This is the core of one pole of a 400 V rail-mounted transfer switch. It keeps two supplies apart and carries the mechanism while the pole is assembled. Depths are in front of the rail's face, heights from the rail's centre.

- Two side shells close on it, 8.9 mm each side of its mid-plane. Screws (height −33 on both sides, +33 on the left) and cables lie on those planes.
- Rivets, 2 mm: depths 34.5 and 3.6 at heights ±25; depth 50.6 at ±18.7.
- Handle axis at depth 52.3. Its lug, 13.6 wide and 9.7 long, stops at ±32 degrees. A hand may put 2.5 N·m on it, which a rod shares with three equal poles.
- Arc plates 1 mm thick, centred at depths 11.7 and 13.8, heights 13 to 19.3, above and below centre on both sides.
- A 3 mm copper jumper crosses at depths 7 to 10, heights 6.4 to 17.8. It has a contact tip on each side, 5 mm across at height 9.2 and up to 1.5 mm proud in front; one goes through the wall with it.
- Sprung sliders, front face at depth 27.9 when open, must stay put before the handle is fitted.
- A sprung detent slides in the wall at height 0, in a slot 6.2 high. A flag pivots on the left at depth 29.8, height 17; its 2.4 mm feeler crosses the wall at height −7.4 and sweeps depths 28.6 to 35.5.
- The rail is a TH35. The core hooks behind its upper lip, and a sprung latch catches the lower one. The latch's spring is seated at height −33.5, 1.8 mm behind the rail's face; pulled down 3.8 mm, the latch parks hooked under that seat.
- Moulds have no side slides. 200,000 a year.

The frame has to insulate, locate and be loaded from both sides, so I make it a wall with a tray on each face. The wall is 1.8 mm of flame-retardant polycarbonate between the supplies. The mould opens along the width. Screw holes and cable mouths are cut as halves at the two open faces, so they need no slide. The 0.24 mm lip under the rail latch's post has to spring off the steel, which needs a mould trial.

Spigots 4.5 mm across and 4 mm long surround the four body rivets. They locate the shells and lengthen the surface path to the metal. Combs with 0.97 mm slots grip the 1 mm arc plates by one edge.

The jumper's passage leaves about 0.2 mm in front and 0.3 mm behind. From height 6.1 to 11.9 it is 1.5 mm deeper in front, to let the contact tip through, so about 1.7 mm stays open there in front of the jumper. Arc gas can cross the wall by that gap, which the switching test has to cover. A notch in the partition stops the lug with its flanks at both ends of the throw. They are only 1.8 mm thick, so a push that stays mostly on one pole needs a test. A rib 0.2 mm ahead of each open slider holds it against its spring until the handle is in.

The model, in build123d:

```python
"""Middle frame. x = 0 is its mid-plane, y = 0 the rail's face and z = 0 the rail's centre. The front lies toward -y: depth 10 is y = -10."""

from math import cos, radians, sin, tan
from build123d import *

MODULE = 17.8
SEAM = MODULE / 2
WALL, RIB, PARTITION, DRAFT = 1.5, 1.2, 1.8, 0.6
FIT, PLAY, SLACK = 0.12, 0.2, 0.3  # clearances of pieces that are laid in, of pieces that move, and across the bends of a stamping
SLOPE = tan(radians(DRAFT))
HALF_H, BAND_H, BAND_FRONT, BAND_REAR = 41, 42, -33.5, -2.7
SHOULDER, NOSE_FRONT, NOSE_SAG, NOSE_H = -44, -57, 1, 22.5  # DIN 43880 nose, 45 high
RAIL_H, RAIL_SLOT, CLAW_REACH, BACK = 17.7, 1.2, 2.5, 4.8  # IEC 60715 rail TH35, recess 35.4
FOOT_NOTCH, FOOT_LIP, FOOT_SLOT, BEVEL_Z = -20.2, -18.2, 1.6, -38.7
SCREW_Z, ACCESS_D = 33, 6.8
SEAT, RIB_TOP = 5.15, 3.5  # slot floors and low ribs, from the seam
VENT_W, PROP_ZS, LAP, FUNNEL = 1.4, (7.2, 10.2, 16.2), 3, 1
BODY_RIVETS = [(y, z) for y in (-34.5, -3.6) for z in (25, -25)]
NOSE_RIVETS = [(-50.6, z) for z in (18.7, -18.7)]
RIVET_HOLE = 2.4
BOSS_R, NOSE_BOSS_R, SPIGOT_R, SPIGOT_L = 3.4, 2.35, 2.25, 4  # spigots lengthen the creepage to the rivets
AXIS_Y, THROW = -52.3, 32
DRUM_R = 7
GAP, LEAD = 3.3, 0.5  # each break, and by how much the neutral makes first and breaks last
WIPE = 1 + PLAY  # the overtravel, and the play that the springs take up in hub, cam eye and roller
STROKE = GAP + WIPE
PIN_L = 8
CAP_T = 1.2
SKIRT_T = 1
CAP_TAIL = -41.3
CAP_RIB_Z = 11
PIVOT_Y = -54.5
PIVOT_Z = -20.9
EAR_R = 1.6
COVER_FRONT = -59
COPPER_T = 3
COPPER_R = 3
CONTACT_Y, TONGUE_Y = -10, -22
CONTACT_END, JUMPER_END, STEP_Z, TONGUE_END = 6.4, 17.8, 22.4, 37.2
TIP_D, TIP_T, TIP_Z = 5, 1, 9.2
BRIDGE_Y = CONTACT_Y - 2 * TIP_T
PLATE_T, PLATE_SLOT, PLATE_Z, PLATE_END, PLATE_PITCH = 1, 0.97, 13, 19.3, 2.1
PLATE_YS = [CONTACT_Y - 1.7 - PLATE_PITCH * k for k in range(2)]  # both stand between the conductor and the open bridge
SCREEN_Y = TONGUE_Y - SLACK - RIB  # front of the wall between the arcs and the handle
CAGE_L = 8.8
CAGE_T = 2
OPENING = 9.4
SHUTTER_T = 0.9
CAGE_BACK = TONGUE_Y + COPPER_T + OPENING + CAGE_T
POCKET_IN, POCKET_OUT = SCREW_Z - CAGE_L / 2 - PLAY, SCREW_Z + CAGE_L / 2 + SHUTTER_T + PLAY
SCREW_L = 14.5
HEAD_H = 3
HEAD_Y = TONGUE_Y - SCREW_L - HEAD_H
SLIDER_T = 8.4
FINGER_Y = -31
SLIDER_FRONT = -23.4
SPARE = 0.5
BUFFER_Y = SLIDER_FRONT - STROKE - PLAY - RIB  # front of the rib that holds a slider until the handle is in
LATCH_SPRING_L = 12
LUG_W = 13.6
LUG_R = 9.7
DETENT_SLOT = 6.2
FEELER_D = 2.4
FEELER_Z = -7.4
FLAG_Z = 17
STUD_D = 2.9
FLAG_Y = FINGER_Y + FEELER_D / 2
FLAG_SEAT = SCREEN_Y - FIT
LATCH_TRAVEL = 3.8
WING_T = 2
WING_TOP = -22
WING_END = -35.7
LATCH_Y, LATCH_SEAT, LATCH_SPRING_Y = RAIL_SLOT + 0.1, -21.5, 1.8
POST_TOP, POST_L, POST_X = LATCH_SEAT - LATCH_SPRING_L, 2, 1.5
PARK_LIP = 0.24
ADD, CUT = Mode.ADD, Mode.SUBTRACT


def area(u0, u1, v0, v1, mode=ADD):
    """A rectangle between its limits, in the open sketch."""
    with Locations(((u0 + u1) / 2, (v0 + v1) / 2)):
        Rectangle(abs(u1 - u0), abs(v1 - v0), mode=mode)


def discs(centres, radius, mode=ADD):
    with Locations(*centres):
        Circle(radius, mode=mode)


def polar(radius, angle):
    return radius * cos(radians(angle)), radius * sin(radians(angle))


def tapered(sketch, plane, depth, mode=ADD):
    """Extrudes a sketch from a plane into the open part, narrowing by the mould's draft."""
    way, solids = plane.z_dir * depth, []
    for face in sketch.sketch_local.faces():
        prism = Solid.extrude(plane * face, way)
        sides = [f for f in prism.faces() if abs(f.normal_at().dot(plane.z_dir)) < 0.5]
        solids.append(prism.draft(sides, Plane(plane.origin, z_dir=way), DRAFT))
    add(solids, mode=mode)


def nose(front=0, top=0):
    """The bowed side view of the nose, set in from its front and its top."""
    edge = NOSE_FRONT + NOSE_SAG + front
    z0, z1 = (NOSE_H - top + (y - SHOULDER) * SLOPE for y in (edge, CAP_TAIL))
    with BuildSketch() as view:
        with BuildLine():
            ThreePointArc((edge, z0), (NOSE_FRONT + front, 0), (edge, -z0))
            Polyline((edge, -z0), (CAP_TAIL, -z1), (CAP_TAIL, z1), (edge, z0))
        make_face()
    return view.sketch


def ear_room():
    with BuildSketch() as room:
        area(COVER_FRONT, PIVOT_Y + EAR_R + 0.3, -NOSE_H - 1, PIVOT_Z + EAR_R + 0.3)
        fillet(room.vertices().sort_by(Axis((0, 0, 0), (1, 1, 0)))[-1], EAR_R)
    return room.sketch


def outline(shell):
    """Side view of a shell, or of the middle frame, whose lower foot gives way to the latch."""
    band = [(SHOULDER, HALF_H), (BAND_FRONT, HALF_H), (BAND_FRONT + 2.4, BAND_H), (BAND_REAR - 1.6, BAND_H), (BAND_REAR, HALF_H)]
    under = [(y, -z) for y, z in reversed(band)]
    claw = [(3, HALF_H), (BACK, 21.5), (BACK, 18), (2.7, RAIL_H - CLAW_REACH), (RAIL_SLOT + 0.2, RAIL_H - CLAW_REACH),
            (RAIL_SLOT, RAIL_H), (0, RAIL_H)]
    if shell:
        foot = [(0, FOOT_NOTCH), (FOOT_SLOT, FOOT_NOTCH), (FOOT_SLOT, FOOT_LIP), (FOOT_SLOT + RIB, FOOT_LIP), (BACK, FOOT_NOTCH),
                (BACK, -HALF_H), *under]
    else:  # a ledge under the rail, and a bevel that lets a screwdriver reach the latch
        foot = [(0, -RAIL_H), (LATCH_Y - PLAY, -RAIL_H), (LATCH_Y - PLAY, -RAIL_H - WALL), (0, -RAIL_H - WALL), (0, BEVEL_Z), *under[1:]]
    with BuildSketch() as view:
        Polygon(*reversed(band + claw + foot), align=None)
        fillet(view.vertices().group_by(Axis.X)[0], 1.2)
    return view


def nose_core(shell):
    """What lies under the caps."""
    with BuildSketch() as view:
        add(nose(CAP_T + FIT, SKIRT_T + FIT))
        add(ear_room(), mode=CUT)
        if shell:
            discs([(AXIS_Y, 0)], DRUM_R)
    return view


def chamber(seam, depth, shell):
    """Hollows half the chamber of one current path, from a seam down to its floor"""
    side, guide, inner = 1 if depth > 0 else -1, SLIDER_T / 2 + PLAY, POCKET_IN - WALL
    boss_y, boss_z = BODY_RIVETS[2]
    with BuildSketch() as rooms:
        if shell:  # arc gas passes the plates and the conductor's edges, rounds the rear boss, and leaves at the top or bottom
            discs([(boss_y, boss_z)], BOSS_R + VENT_W)
            area(CONTACT_Y, BACK, boss_z, BAND_H, CUT)
            area(0, VENT_W, -WING_TOP, BAND_H)
        area(SHOULDER + WALL, -WALL, 0, inner)
        area(AXIS_Y - DRUM_R - 1, CAP_TAIL, 0, NOSE_H + 2 * FIT)
        area(SHOULDER + WALL, -WALL, POCKET_IN, POCKET_OUT)
        area(CAGE_BACK + FIT, CAGE_BACK + FIT + WALL, POCKET_IN, TONGUE_END, CUT)  # behind the cage
        for y0, y1 in ((BUFFER_Y + WALL, BRIDGE_Y - COPPER_T - GAP - 1), (CONTACT_Y + SPARE, 0)):  # slider guides
            area(y0, y1, guide, guide + RIB, CUT)
        area(SCREEN_Y, SCREEN_Y + RIB, guide, inner, CUT)
        area(CONTACT_Y - 6, CONTACT_Y - 6 + RIB, STEP_Z + COPPER_T + PLAY, inner, CUT)  # over the conductor's step
        for z in PROP_ZS:  # behind the conductor
            area(CONTACT_Y + 1, 0, z, z + RIB, CUT)
        mirror(about=Plane.XZ)
        Polygon((0, RAIL_H + WALL), (BACK - WALL, RAIL_H + WALL), (VENT_W, HALF_H - WALL), (0, HALF_H - WALL), align=None)
        if shell:
            area(LATCH_Y - PLAY / 2, LATCH_Y + WING_T + PLAY, WING_END - LATCH_TRAVEL, WING_TOP)  # latch guide
        else:
            discs(NOSE_RIVETS, NOSE_BOSS_R, CUT)
        discs(BODY_RIVETS, BOSS_R - 0.05, CUT)
    tapered(rooms, seam, depth, CUT)
    with BuildSketch() as seats:
        area(CONTACT_Y, CONTACT_Y + COPPER_T + SEAT * SLOPE, CONTACT_END, STEP_Z - COPPER_R)
        mirror(about=Plane.XZ)
    tapered(seats, seam, side * SEAT, CUT)
    with BuildSketch() as ribs:
        area(SHOULDER + 1, HEAD_Y - 2 * FIT, SCREW_Z - 1, SCREW_Z + 1)  # keeps the screw in
        with Locations((CONTACT_Y - COPPER_R, STEP_Z - COPPER_R)):  # in the conductor's bend, and keeps it on its props
            discs([polar(COPPER_R - PLAY - 1, 45)], 1)
        mirror(about=Plane.XZ)
    tapered(ribs, seam.offset(depth), side * RIB_TOP - depth)
    with BuildSketch() as laps:  # lengthen the creepage from the terminals through the seam
        area(SHOULDER + WALL + FIT * (not shell), TONGUE_Y + 1 + FIT * shell, POCKET_OUT - shell, POCKET_OUT + 1.1 + FIT * shell)
        mirror(about=Plane.XZ)
    tapered(laps, seam, LAP + PLAY * shell, CUT if shell else ADD)
    with BuildSketch(Plane.XZ.offset(-SHOULDER)) as access:
        discs([(seam.origin.X, z) for z in (SCREW_Z, -SCREW_Z)], ACCESS_D / 2)
    extrude(access.sketch, WALL + 0.5, both=True, mode=CUT)


def terminal(x, side, end):
    """Opens half a pocket to its tongue and, by a funnel, to its cable. The upper right pocket, which has no terminal, stays shut and empty"""
    front, rear = TONGUE_Y + COPPER_T, CAGE_BACK - CAGE_T
    with BuildSketch() as ways:
        area(TONGUE_Y - SLACK, front + 2 * SLACK, end * STEP_Z, end * SCREW_Z)
        area(front, rear, end * (SCREW_Z + 1), end * BAND_H)
        with Locations(((front + rear) / 2, end * BAND_H)):
            Trapezoid(OPENING + 4 * FUNNEL, 2 * FUNNEL, 45, rotation=90 + 90 * end)
    tapered(ways, Plane.YZ.offset(x), side * SEAT, CUT)


def cored(centres, diameter, x0, x1, mode=CUT):
    """Deep holes, or bosses, along x, with draft."""
    with BuildSketch() as circles:
        discs(centres, diameter / 2)
    tapered(circles, Plane.YZ.offset(x0), x1 - x0, mode)


floor = PARTITION / 2
with BuildPart() as frame:
    tapered(outline(False), Plane.YZ, SEAM)
    tapered(nose_core(False), Plane.YZ, SEAM)
    chamber(Plane.YZ.offset(SEAM), floor - SEAM, False)
    cored(BODY_RIVETS, 2 * SPIGOT_R, SEAM, SEAM + SPIGOT_L, ADD)
    chamfer(frame.edges().group_by(Axis.X)[-1], 0.4)
    cored(BODY_RIVETS, RIVET_HOLE, SEAM + SPIGOT_L, 0)
    cored(NOSE_RIVETS, RIVET_HOLE, SEAM, 0)
    with BuildSketch() as combs:  # the arc plates are pressed in by one edge
        area(PLATE_YS[-1] - PLATE_T / 2 - RIB, CONTACT_Y - PLAY, PLATE_Z - 1.1, PLATE_END + 1.1)
        mirror(about=Plane.XZ)
    tapered(combs, Plane.YZ.offset(floor), SEAM - SEAT - PLAY - floor)
    with BuildSketch() as slots:
        for y in PLATE_YS:
            area(y - PLATE_SLOT / 2, y + PLATE_SLOT / 2, PLATE_Z, PLATE_END)
        mirror(about=Plane.XZ)
    tapered(slots, Plane.YZ.offset(SEAM - SEAT), floor + SEAT - SEAM, CUT)
    with BuildSketch() as passage:  # for the load conductor's jumper and its second tip
        area(CONTACT_Y - PLAY, CONTACT_Y + COPPER_T + SLACK, CONTACT_END - SLACK, JUMPER_END + SLACK)
        area(CONTACT_Y - TIP_T - LEAD - PLAY, CONTACT_Y, CONTACT_END - SLACK, TIP_Z + TIP_D / 2 + PLAY)
    tapered(passage, Plane.YZ.offset(SEAM - SEAT), SEAT - SEAM, CUT)
    with BuildSketch() as buffer:
        area(BUFFER_Y, BUFFER_Y + 2 * RIB, -SLIDER_T / 2 - RIB - FIT, SLIDER_T / 2 + RIB + FIT)
        area(BUFFER_Y + RIB, 0, -SLIDER_T / 2 - SLACK, SLIDER_T / 2 + SLACK, CUT)
    tapered(buffer, Plane.YZ.offset(floor), SEAM - PIN_L / 2 - SPARE - floor)
    with BuildSketch() as openings:  # for the drum and the caps' ribs and flanges
        area(NOSE_FRONT, AXIS_Y - 0.8, CAP_RIB_Z - 0.5 - PLAY, CAP_RIB_Z + 0.5 + PLAY)
        area(SHOULDER - 1, CAP_TAIL + PLAY, NOSE_H - SKIRT_T - PLAY, NOSE_H + PLAY)
        area(SHOULDER + WALL - FIT, CAP_TAIL + PLAY, NOSE_H, NOSE_H + WALL + PLAY)
        mirror(about=Plane.XZ)
        area(NOSE_FRONT, AXIS_Y + 1, -DRUM_R - 1.3, DRUM_R + 1.3)
    tapered(openings, Plane.YZ.offset(SEAM), -SEAM, CUT)
    with BuildSketch(Plane.YZ) as windows:  # the flanks of the notch stop the handle's lug
        with Locations((AXIS_Y, 0)):
            for angle in (THROW, -THROW):
                Rectangle(2 * LUG_R, LUG_W, rotation=angle, align=(Align.MIN, Align.CENTER))
            Circle(LUG_R + SPARE, mode=Mode.INTERSECT)
        for y0, y1, z, height in ((AXIS_Y, BUFFER_Y, 0, DETENT_SLOT), (FINGER_Y - STROKE - SLACK, FLAG_SEAT, FEELER_Z, FEELER_D + WALL)):
            area(y0, y1, z - height / 2, z + height / 2)  # for the detent and the flag's feeler, each with a tongue in its spring
            area(y1 - WALL, y1, z - RIB / 2, z + RIB / 2, CUT)
    extrude(windows.sketch, floor, mode=CUT)
    with BuildSketch(Plane.XZ.offset(1)) as post:  # seat of the latch spring, with a lip for the parked latch
        under = POST_TOP - POST_L
        Polygon((0, POST_TOP), (0, under + PARK_LIP), (POST_X - 0.6, under + PARK_LIP), (POST_X - 0.3, under), (POST_X, under),
                (POST_X, POST_TOP), align=None)
    extrude(post.sketch, -LATCH_SPRING_Y - 2.4)
    mirror(about=Plane.YZ)
    for side, end in ((1, -1), (-1, -1), (-1, 1)):
        terminal(side * SEAM, -side, end)
    cored([(FLAG_Y, FLAG_Z)], STUD_D, -floor, -SEAM, ADD)

result = frame.part
```
